- Job: leads the push of a marking robot's caster from its boss into a frame rail.
- Datum: the boss's axis, at the rail's mid-height; x toward the rail, y toward the nose.
- The boss is round, 32 mm across. The rail is a 25 mm tube along y with its axis at x = 202.5, free for a joint from y = -30 to -170.
- A 3 mm deck lies above, its underside at z = 12.5. The caster turns below z = -21.
- Load, shared by a left and a right stay: 130 N fore and aft, applied 141 mm below the datum, and 12 N m from the caster's lift, which tips the boss the same way.
- All neighbours are 6061.
- Road spray. 600 a year.

A push along y should run along the stay and not bend it sideways, so the stay slants back at 38° from the boss and meets the rail at y = -158. Each of the pair then carries 130 / (2 sin 38°) = 106 N along its length.

Push and lift also try to tip the boss, with 130 × 0.141 + 12 = 30 N m. That calls for height. A 25 × 6 flat bar on edge has 625 mm³. Each of the pair bends with 30 / (2 sin 38°) = 24 N m, which gives 39 MPa. At 25 mm high it touches the deck's underside, where a weld ties them together, and it stays clear of the caster.

I saw the bar from 6061-T6, mitre the far end parallel to the rail and 7 mm short of its axis, and cope it to the tube. The near end stays square; against the round boss that leaves a gap of only 0.3 mm at its edges. Turned over, the same piece serves the other side.

CAD program (CadQuery, mm):

```python
"""Caster stay. From the caster's boss, on the origin, to the inner rail. Here x runs along the stay; it is fitted turned 38 degrees back from the brief's x, about the boss's axis. Turned over, it is the other side."""

import math
import cadquery as cq

TUBE_D = 25
INNER_X = 202.5  # from the boss's axis to the inner rail's
COPE_LAND = 7  # a coped end stops this far short of the other tube's axis
PLATE_T = 6
BOSS_D = 32
STAY_ANGLE = 38  # two webs under the deck lead the caster's knocks into the inner rails


def cos(degrees):
    return math.cos(math.radians(degrees))


STAY_L = INNER_X / cos(STAY_ANGLE)
STAY_CUT = STAY_L - COPE_LAND / cos(STAY_ANGLE)

stay = cq.Workplane("XY", origin=(BOSS_D / 2, 0, 0)).box(STAY_L, PLATE_T, TUBE_D, centered=(False, True, True))

mitre = (
    cq.Workplane("XY")
    .box(2 * TUBE_D, 4 * TUBE_D, 2 * TUBE_D, centered=(False, True, True))
    .rotate((0, 0, 0), (0, 0, 1), STAY_ANGLE)
    .translate((STAY_CUT, 0, 0))
)

# cope for the inner rail
cope = (
    cq.Workplane("XZ")
    .circle(TUBE_D / 2)
    .extrude(2 * TUBE_D, both=True)
    .rotate((0, 0, 0), (0, 0, 1), STAY_ANGLE)
    .translate((STAY_L, 0, 0))
)

result = stay.cut(mitre).cut(cope)
```
